This is the backbone of one half of a four-wheel robot base, 80 a year. Measure x from its middle and z from the axle line. Its inner and outer mounting faces are 63.5 mm apart.

At x = 0 a pivot bush needs a 25.4 mm seat in the outer face and 25 mm in the inner. At x = ±254 a gear motor mounts inside (31 mm spigot, four M5 screws on a 40 mm circle at 45°, heads spanning 48.5 mm, driven from outside). A bearing housing mounts outside (50 mm spigot, four M5 screws at 58 by 38 mm). The axle's set screw between them is reached from the rail's end. All these seats must line up in the finished frame.

An equipment tray meets the inner face with upright tongues, 16 by 3 mm and 3 mm long, at x = ±163.6, z = 0. A guard takes one M5 screw at x = ±200, z = −14. The worst bump puts 500 N on each axle. Expect splash.

Two parallel faces with room between them for an axle and a hex key call for a square tube. I take 63.5 mm 6061-T6 with a 3.175 mm wall, sawn to 609.6 mm and left open at the ends for the set screw.

The housing sets the height: a 50 mm bore leaves 6.75 mm of wall above and below. Bending is slight: 500 N × 254 mm over a section modulus of 14,400 mm³ at the bush's holes is about 9 MPa. The motor's screws pass through the same 50 mm bore.

The wall is too thin for good M5 threads, so the housing and guard screws get 7 mm holes for rivet nuts, with a 0.5 mm chamfer for their heads. The tray's tongues enter 20 by 4 mm slots, which place it for welding. Welding moves the tube, so the seats are milled small first and both walls are bored in line once the frame is straightened.

The part in FreeCAD (millimetres):

```python
"""Side rail."""

import math
import FreeCAD as App
import Part
from FreeCAD import Vector

WHEELBASE = 508
AXLE_X = WHEELBASE / 2
SHEET = 3.04
EDGE = 0.5
CLEAR = {3: 3.4, 5: 5.5, 6: 6.6, 8: 8.5}
RAIL_L, RAIL, RAIL_WALL, RAIL_R = 609.6, 63.5, 3.175, 2
TRAY_X = 165.1
TENON_H = 16
MORTISE_W = 4
RIVET_NUT_D = 7
BUSH_D = 25.4
BUSH_NOSE_D = 25
GUARD_TAB_X = -54
GUARD_TAB_SCREW_Z = -14
MOTOR_CIRCLE = 40
PLATE_SPIGOT_D = 31
HOUSING_SPIGOT_D = 50
HOUSING_SCREWS = (58, 38)


def grid(size, centre=(0, 0)):
    return [(centre[0] + i * size[0] / 2, centre[1] + k * size[1] / 2) for i, k in ((1, 1), (-1, 1), (-1, -1), (1, -1))]


def polar(d, start, count=4):
    return [(d / 2 * math.cos(a), d / 2 * math.sin(a)) for a in (math.radians(start + 360 * k / count) for k in range(count))]


RAIL_TAB_HOLES = [(end * (AXLE_X + GUARD_TAB_X), GUARD_TAB_SCREW_Z) for end in (-1, 1)]
MORTISES, MORTISE_L = [(end * (TRAY_X - SHEET / 2), 0) for end in (-1, 1)], TENON_H + MORTISE_W

inner, outer, through = -RAIL / 2, RAIL / 2, RAIL_WALL + 1


def hole(d, x, z, y):
    """A round cutter through the wall whose outside face is at y."""
    return Part.makeCylinder(d / 2, through, Vector(x, y, z), Vector(0, -1 if y > 0 else 1, 0))


def mortise(x, z):
    """An upright slot cutter through the inner wall."""
    r, h = MORTISE_W / 2, (MORTISE_L - MORTISE_W) / 2
    a, b = Vector(x + r, inner, z - h), Vector(x + r, inner, z + h)
    c, d = Vector(x - r, inner, z + h), Vector(x - r, inner, z - h)
    wire = Part.Wire([
        Part.LineSegment(a, b).toShape(),
        Part.Arc(b, Vector(x, inner, z + h + r), c).toShape(),
        Part.LineSegment(c, d).toShape(),
        Part.Arc(d, Vector(x, inner, z - h - r), a).toShape(),
    ])
    return Part.Face(wire).extrude(Vector(0, through, 0))


rail = Part.makeBox(RAIL_L, RAIL, RAIL, Vector(-RAIL_L / 2, -RAIL / 2, -RAIL / 2))
rail = rail.makeFillet(RAIL_R, [e for e in rail.Edges if e.Length > RAIL + 1])
bore = RAIL - 2 * RAIL_WALL
rail = rail.cut(Part.makeBox(RAIL_L + 2, bore, bore, Vector(-RAIL_L / 2 - 1, -bore / 2, -bore / 2)))

cutters = [hole(BUSH_NOSE_D, 0, 0, inner)]
for x in (-AXLE_X, AXLE_X):
    cutters.append(hole(PLATE_SPIGOT_D, x, 0, inner))
    cutters += [hole(CLEAR[5], x + dx, dz, inner) for dx, dz in polar(MOTOR_CIRCLE, 45)]
cutters += [hole(RIVET_NUT_D, x, z, inner) for x, z in RAIL_TAB_HOLES]
cutters += [mortise(x, z) for x, z in MORTISES]

cutters.append(hole(BUSH_D, 0, 0, outer))
for x in (-AXLE_X, AXLE_X):
    cutters.append(hole(HOUSING_SPIGOT_D, x, 0, outer))
    cutters += [hole(RIVET_NUT_D, px, pz, outer) for px, pz in grid(HOUSING_SCREWS, (x, 0))]
rail = rail.cut(cutters)

rims = [
    e for e in rail.Edges
    if isinstance(e.Curve, Part.Circle)
    and e.isClosed()
    and e.Curve.Radius > CLEAR[6] / 2
    and abs(abs(e.Curve.Center.y) - RAIL / 2) < 1e-4
]
rail = rail.makeChamfer(EDGE, rims)

result = rail
Part.show(result)
```
